Twelve punches dent the compost in a seed tray, driven down by one air cylinder. Please design the fixed bar that carries the cylinder and the guides.

Datum: the centre of the face they stand on, z up.
- Cylinder: 54.5 square, with M5 screws on a 38 mm square. A 17 mm hexagon moves through the bar on its axis.
- Guide bushes at x ±128: flange 40, four M4 screws on a 29 circle; rods of 10 pass through.
- Ends: uprights at x ±350 to ±365 take M8 bolts along y at x ±357.5, z -7.5. Spacer blocks in front of them end at y 30.
- With the punches up, a valve's plunger rises at x 342 to z -13. The underside must press it in by 1 to 3.5.

The punches need 240 N; a jam gives 754 N, upwards on the bar. Lift at mid-span should stay under 2 mm in normal work. Damp air. 300 a year.

Stock flat bar of 60 x 15 in 6061-T6 fits every neighbour. At 15 thick its underside presses the valve by 2, within the 1 to 3.5 allowed. At 60 wide it reaches the spacers at y 30 and holds the 40 mm flanges with 10 to spare on each side.

Over 715 between bolts, 240 N lifts the middle by FL³/48EI = 1.6 mm. In a jam, 754 × 715/4 makes 135 N m. The centre bore leaves 39 of the width, so the stress is 92 MPa, well below the alloy's yield.

That bore is 21, since the hexagon is 19.6 over its corners. The rods pass through holes of 12, so only the bushes guide them. Two M5 threads on one diagonal hold the cylinder, at 377 N each in a jam. The M8 bolts pass right through the 60 width in 9 mm holes, with 3 of metal above and below.

The bar is sawn to 730, flush with the uprights.

The model, in CadQuery:

```python
"""Beam. Its underside lies on z = 0 here; the brief's datum, the centre of the top face, is at z = 15."""

import math
import cadquery as cq

SIDES = (1, -1)  # right, left
PLATE_X = 350
PLATE_T = 15
PLATE_OUT = PLATE_X + PLATE_T
BAR_BOLT_X = PLATE_X + PLATE_T / 2
BEAM_W = 60
BEAM_T = 15
DIB_TG = 38
ROD_X = 128
BUSH_PCD = 29
THREAD = {4: 0.7}
CLEAR = {8: 9}


def turned(point, angle):
    c, s = math.cos(math.radians(angle)), math.sin(math.radians(angle))
    return point[0] * c - point[1] * s, point[0] * s + point[1] * c


def tap_drill(d):
    return d - THREAD[d]


BUSH_SCREWS = [(s * ROD_X + x, y) for s in SIDES for x, y in (turned((BUSH_PCD / 2, 0), a) for a in (45, 135, 225, 315))]
DIB_SCREWS = [(s * DIB_TG / 2, -s * DIB_TG / 2) for s in SIDES]

result = (
    cq.Workplane("XY")
    .box(2 * PLATE_OUT, BEAM_W, BEAM_T, centered=(True, True, False))
    .faces(">Z").workplane(origin=(0, 0, BEAM_T))
    .hole(21)
    .pushPoints([(s * ROD_X, 0) for s in SIDES]).hole(12)
    .pushPoints(BUSH_SCREWS).hole(4, 9)
    .pushPoints(BUSH_SCREWS).hole(tap_drill(4), 9 + 2 * THREAD[4])
    .pushPoints(DIB_SCREWS).hole(5)
    .faces("<Y").workplane(origin=(0, -BEAM_W / 2, BEAM_T / 2))
    .pushPoints([(s * BAR_BOLT_X, 0) for s in SIDES]).hole(CLEAR[8])
)
```
